The magnets of a small servo motor sit in two rows on cores round the shaft. Each motor takes two cores, 20,000 a year in all.

- Shaft seat: ground, 17.018 to 17.026 mm across, with 16 mm of length for each core.
- One key, 2 mm wide and standing 0.8 mm proud, crosses from one core into the other.
- Each core carries eight bonded arc magnets, 16 mm long, with an inside radius of 11 mm and gaps of 1.6 mm between them. They must be spaced evenly without a jig.
- The two rows must stand 7.5° apart, to cancel cogging.
- Peak torque is 1.91 Nm for the pair, and top speed 4,500 rpm.
- The core carries the magnets' flux from pole to pole.

One part can serve both rows if its keyway lies half the stagger, 3.75°, beside the middle of a magnet. The second core goes on the other way round, and the rows then stand 7.5° apart on one straight key.

The core is pressed and sintered steel: magnetic, and the ribs and keyway come from the die without cutting. Only the 17 mm bore is ground, for a press fit at most 0.026 mm tight. The fit carries the torque, by estimate over 4 Nm a core and still to be tested, so the key only sets the angle.

The outside is 22 mm, to suit the magnets. Eight ribs, 1.5 mm wide and 0.8 high, space them with 0.05 mm a side. The wall is 2.5 mm thick, and 1.6 mm over the 0.9 mm deep keyway. The bore's chamfers end in 0.2 mm lands, so that the punches have no feather edges.

CAD program (CadQuery, mm):

```python
"""Rotor core."""

import cadquery as cq

LEAD_IN = 0.4  # chamfer at both ends of the bore
PUNCH_LAND = 0.2  # beside the chamfers of sintered pieces
SHEET_T, SHEETS = 0.5, 64
STACK_L = SHEETS * SHEET_T
POLES, ROWS, STAGGER = 8, 2, 7.5
CORE_D, CORE_BORE, CORE_RIB_W, CORE_RIB_H = 22, 17, 1.5, 0.8
CORE_KEYWAY_W, CORE_KEYWAY_DEEP = 2.05, 0.9
CORE_L = STACK_L / ROWS


def bore_section(points):
    """The room inside a profile of (radius, z) points."""
    return cq.Workplane("XZ").polyline([(0, points[0][1]), *points, (0, points[-1][1])]).close()


def core_ribs():
    rib = (
        cq.Workplane("XY")
        .box(2 * CORE_RIB_H, CORE_RIB_W, CORE_L, centered=(True, True, False))
        .edges("|Z")
        .fillet(0.3)
        .val()
    )
    return (
        cq.Workplane("XY")
        .polarArray(CORE_D / 2, 180 / POLES, 360, POLES)  # ribs space the magnets
        .eachpoint(lambda loc: rib.moved(loc))
    )


def core_keyway():
    """Half the stagger beside a pole: the second core goes on the other way round."""
    return (
        cq.Workplane("XY")
        .box(2 * CORE_KEYWAY_DEEP, CORE_KEYWAY_W, CORE_L, centered=(True, True, False))
        .edges("|Z")
        .fillet(0.15)
        .translate((CORE_BORE / 2, 0, 0))
        .rotate((0, 0, 0), (0, 0, 1), STAGGER / 2)
    )


def pressed_bore(d, length):
    """Its chamfers end in a land, for the punches' sake."""
    end = [(d / 2 + PUNCH_LAND + LEAD_IN, 0), (d / 2 + PUNCH_LAND, LEAD_IN), (d / 2, LEAD_IN)]
    return [*end, *[(r, length - z) for r, z in end[::-1]]]


result = (
    cq.Workplane("XY")
    .circle(CORE_D / 2)
    .extrude(CORE_L)
    .union(core_ribs())
    .cut(bore_section(pressed_bore(CORE_BORE, CORE_L)).revolve(360, (0, 0), (0, 1)))
    .cut(core_keyway())
)
```
